The laminated core of a 630 kVA transformer weighs about 1,120 kg and rests on two steel feet. Something must lie between core and foot that does two jobs: keep the 100 Hz hum out of the floor, and insulate the core. The core is earthed at one point elsewhere, and a second contact could close a loop for stray current.

The foot's top is flat for a width of 86 mm. The core is 212 mm deep, centred on the foot's length. Its middle 100 mm bears directly; moulded supports, 86 mm wide, stand under its stepped front and rear parts and need the same seat. Frame brackets on the foot leave 244 mm free between them.

The load is 5.5 kN on each foot, for the life of the transformer. Rooms reach 40 °C; storage and starting go down to −25 °C. Quantity: 1,000 a year.

One material can do both jobs: EPDM rubber insulates, damps hum and stays flexible at −25 °C. The pad is a rectangle with ten slots, cut from 5 mm strip on a steel-rule die.

It is 86 mm wide, the whole flat of the foot, and stops where the foot's edges begin to fall away. Its length of 212 mm equals the core's depth, so the supports under the stepped parts stand on the same rubber as the middle and all settle together. That leaves 16 mm to the frame bracket at each end.

The slots are there for the hum. Without them the pressure would be only 5,500 / (86 × 212) = 0.3 MPa.

Such a solid pad doesn't keep the 100 Hz hum out of the floor. Rubber yields by bulging at its edges, and a solid sheet has 86 × 212 / (2 × (86 + 212) × 5) = 6.1 times as much loaded face as free edge. That stiffens a rubber of 4 MPa to about 4 × (1 + 1.2 × 6.1²) = 180 MPa. It settles only 0.3 × 5 / 180 = 0.008 mm, and the core's natural frequency on it is 15.8 / √0.008, about 175 Hz. To hold back 100 Hz it must be under 100 / √2 = 71 Hz.

So the die also cuts ten slots across the pad, each 10 × 76 mm, at a pitch of 20 mm and centred on the pad. They leave 10,632 mm² of rubber at 0.52 MPa, with 0.92 times as much loaded face as free edge, so its stiffness falls to about 8 MPa. The pad then settles 0.32 mm, which gives 28 Hz, or 40 Hz if the rubber is twice as stiff in vibration as at rest.

There are no bolt holes. A bolt through the pad would bridge the insulation, and the core's weight already holds the pad down.

The part in FreeCAD (millimetres):

```python
"""Yoke pad. Carries the core on the foot, insulated. Its slots let the rubber bulge, and so keep the core's hum out of the floor."""

import FreeCAD as App
import Part
from FreeCAD import Vector

FOOT_W = 100
FOOT_R = 7
DAMPER_T = 5
YOKE_SEAT_W = FOOT_W - 2 * FOOT_R
PACKETS = ((180, 50), (170, 64), (155, 77), (135, 89), (115, 98), (95, 106))  # sheet width and half stack, 323 cm2 net
CORE_Y = PACKETS[-1][1]
SLOTS, SLOT_PITCH = 10, 20
SLOT_L, SLOT_W = 76, 10  # across the pad, and along it
length = YOKE_SEAT_W
width = 2 * CORE_Y
thickness = DAMPER_T

slab = Part.makeBox(length, width, thickness, Vector(-length / 2, -width / 2, 0))
for k in range(SLOTS):
    y = (k - (SLOTS - 1) / 2) * SLOT_PITCH
    slab = slab.cut(Part.makeBox(SLOT_L, SLOT_W, thickness + 2, Vector(-SLOT_L / 2, y - SLOT_W / 2, -1)))

result = slab
Part.show(result)
```
